A weighed bin stands on soft mounts and must not touch anything in use. In a collision, though, something has to catch it. Two upright pins, 20 mm across, stand on the frame for this. Each reaches up into a channel under the bin, open downward, 74 mm wide between its legs, which are 25 mm deep.

With the bin at rest, the pin's axis lies 15 mm off the channel's middle, towards one leg. The pin keeps its full diameter up to 16 mm below the channel's back. You design what meets the pin.

In a hard stop the bin swings 1.5 mm, and that must stay free. Together the mounts and load cells allow 300 N sideways at each corner, at 75 N/mm. The body is 8 mm away. Take 1,500 N per pin. Wet, with disinfectant. 300 a year.

The free play follows from the mounts: 300 N at 75 N/mm is 4 mm. That is well over the 1.5 mm of normal swing and half the gap to the body. So the pin gets a round hole of 20 + 2 × 4 = 28 mm, which stops the bin in every level direction.

The part is a plate of 3 mm DC01, laser-cut, 60 mm long and 74 mm wide, so that it fits between the channel's legs. It is welded to them at their open ends, where the pin has its full diameter, and is coated with the bin.

The hole sits 15 mm off centre. On that side 8 mm of plate is left, but the leg's weld backs it. As the hole is 8 mm wider than the pin, they touch only in a narrow band: at 1,500 N about 0.9 × 3 mm, with a peak near 730 MPa. That is beyond DC01's yield point, so a collision leaves a shallow mark in the hole's edge, where the coating must then be touched up. The plate itself holds: even the 8 mm side sees only 1,500 / (2 × 8 × 3) = 31 MPa in shear. The second plate is the same piece, turned round.

The model, in CadQuery:

```python
"""Bin stop."""

import cadquery as cq

BRACKET = 3  # brackets and bearers
BEARER, BEARER_Y = (700, 80, 25), (50, 890)
BIN_STOP_L = 60
CROSS_Y = (35, 1205)
TIE_Y = (470, 905)
PIN_X = 100
PIN_D = 20
PIN_PLAY = 4  # all round: the bin swings 1.5 in a hard stop, and at 4 a cell feels 300 N sideways
PINS = [(PIN_X, y) for y in (CROSS_Y[0], TIE_Y[1])]

# Welded between a bearer's legs, round a pin of the frame
plate = (
    cq.Workplane("XY")
    .box(BIN_STOP_L, BEARER[1] - 2 * BRACKET, BRACKET, centered=(True, True, False))
    .moveTo(0, PINS[0][1] - BEARER_Y[0])
    .circle(PIN_D / 2 + PIN_PLAY)
    .cutThruAll()
)

result = plate
```
